- The larger gear of a spur pair in an indexing table's drive. It slows 583 rpm to 209 rpm.
- Mate: pinion with 19 teeth, module 1.5, 20°, 22 mm long, at 54 mm centre distance.
- Shaft: 20.01 mm, with a key 6 x 6 x 16 mm set 3.5 mm deep.
- Along the shaft it stands between a spacer at 0 and a washer at 18 mm. The pinion reaches from -3 to 19 mm.
- 72 mm from the shaft's axis lies a nut of 52 mm diameter, which must be cleared.
- Torque about 60 N m at the motor's peak, 28 N m running. The drive starts and brakes at every step, for years.
- Runs in oil; 400 a year.

With 54 mm between centres and module 1.5, the teeth of both gears add up to 72, so this one has 53. Its tip diameter is 82.5 mm, which passes the neighbouring nut by almost 5 mm.

At the peak, the teeth carry 60 / 0.03975 = 1.5 kN over 18 mm of width, a light load for case-hardened 16MnCr5. The hard case is there for wear over many starts. The blank is turned, broached and hobbed, then hardened, and ground in the bore and on both faces so that the teeth run true between spacer and washer.

The hub is the more delicate place. On its own, the key would see about 6 kN on 10 mm of straight flank, some 240 N/mm², and each start and stop would work it to and fro. I make the bore 19.98 mm, 0.03 mm tight, so that friction takes a share and the key can't rock. The keyway's roots are rounded by 0.5 mm, since sharp corners crack in hardening.

The part in CadQuery (millimetres):

```python
"""Counter gear. Its axis is z; the brief's 0, at the spacer, lies at z = 183, and the washer at z = 201."""

import math
import cadquery as cq

INPUT_MODULE = 1.5
COUNTER_TEETH = 53
COUNTER_GEAR = (INPUT_MODULE, COUNTER_TEETH)
PRESSURE_ANGLE, BACKLASH = 20, 0.08
PRESS = 0.03
SEAT = 0.01
BALL_BEARING = (20, 47, 14)
SHAFT_D = BALL_BEARING[0]
COUNTER_GEAR_X = (183, 201)
COUNTER_GEAR_BORE = SHAFT_D + SEAT - PRESS
COUNTER_KEY = (6, 6, 16)
KEYWAY, KEYWAY_R = {5: (3, 2.3, 0.4), 6: (3.5, 2.8, 0.4), 8: (4, 3.3, 0.4)}, 0.5  # depth in shaft and hub, the key's chamfer; roots in hardened steel


def polar(r, angle):
    return r * math.cos(math.radians(angle)), r * math.sin(math.radians(angle))


def keyway_reach(key, d):
    return d / 2 + KEYWAY[key[0]][1]


def keyway(key, d, start, end, root):
    """The room of a broached keyway on the +x side of a bore."""
    reach = keyway_reach(key, d)
    return (
        cq.Workplane("XY", origin=(0, 0, start))
        .center(reach / 2, 0)
        .rect(reach, key[0])
        .extrude(end - start)
        .edges("|Z")
        .fillet(root)
    )


def tip_diameter(module, teeth):
    return module * (teeth + 2)


def tooth_gaps(start, end, module, teeth, angle=PRESSURE_ANGLE, backlash=BACKLASH):
    """The rooms that a hob cuts between involute teeth, one of which stands on +x."""
    pressure, pitch_r = math.radians(angle), module * teeth / 2
    base_r, root_r, outer_r = pitch_r * math.cos(pressure), pitch_r - module * 1.25, pitch_r + module * 1.1
    thickness = module * math.pi / 2 - backlash

    def half_gap(r):
        roll = math.acos(base_r / r)
        return 180 / teeth - math.degrees(thickness / 2 / pitch_r + math.tan(pressure) - pressure - math.tan(roll) + roll)

    radii = [root_r + (outer_r - root_r) * (k / 5) ** 1.5 for k in range(6)]
    lower, upper = ([polar(r, side * half_gap(r)) for r in radii] for side in (-1, 1))
    gap = (
        cq.Workplane("XY", origin=(0, 0, start))
        .spline(lower)
        .threePointArc((outer_r, 0), upper[-1])
        .spline(upper[::-1])
        .threePointArc((root_r, 0), lower[0])
        .close()
        .extrude(end - start)
        .val()
    )
    return cq.Compound.makeCompound(
        [gap.rotate(cq.Vector(0, 0, 0), cq.Vector(0, 0, 1), 360 * (k + 0.5) / teeth) for k in range(teeth)]
    )


start, end = COUNTER_GEAR_X
gear = (
    cq.Workplane("XY", origin=(0, 0, start))
    .circle(tip_diameter(*COUNTER_GEAR) / 2)
    .circle(COUNTER_GEAR_BORE / 2)
    .extrude(end - start)
    .edges("%CIRCLE")
    .chamfer(0.5)
    .cut(tooth_gaps(*COUNTER_GEAR_X, *COUNTER_GEAR))
    .cut(keyway(COUNTER_KEY, SHAFT_D, *COUNTER_GEAR_X, KEYWAY_R))
)

result = gear
```
